The guard rail panels of a raised work platform have horizontal bars up to 1,160 mm long. This part ties the two lowest bars together partway along.

- Both bars are 30 mm square tube with 2 mm walls, and the clear gap between them is 265 mm.
- A person may push outward on any point with 500 N.
- The panels are welded flat in a jig and then painted. Hands and clothing pass over every face.
- 240 are needed a year.

A push in the middle of one long bar should be shared with the other. A short strut welded between the bars does that.

I use the same section as the bars, 30 x 30 x 2 in S355. All faces then lie flush, so the panel can be welded flat on the jig without packing, and nothing stands out to catch clothing. Equal walls also take the same weld setting.

With 500 N at its middle, the bending moment is 500 x 0.265 / 4 = 33 N m, or about 18 MPa, so strength does not decide the size. It is sawn square to 265 mm. The ends are closed by the bars and lie under the weld, so they need no chamfer.

The model, in CadQuery:

```python
"""Lower upright."""

import cadquery as cq

RAIL_TUBE = (30, 30, 2)
BARS_Z = (3315, 3610, 3800)
BAR = RAIL_TUBE[0]

length = BARS_Z[1] - BARS_Z[0] - BAR

width, height, wall = RAIL_TUBE

outer = cq.Sketch().rect(width, height).vertices().fillet(2 * wall)
inner = cq.Sketch().rect(width - 2 * wall, height - 2 * wall).vertices().fillet(wall)

stock = (
    cq.Workplane("YZ")
    .placeSketch(outer)
    .extrude(length / 2, both=True)
    .cut(cq.Workplane("YZ").placeSketch(inner).extrude(length / 2, both=True))
)

result = stock
```
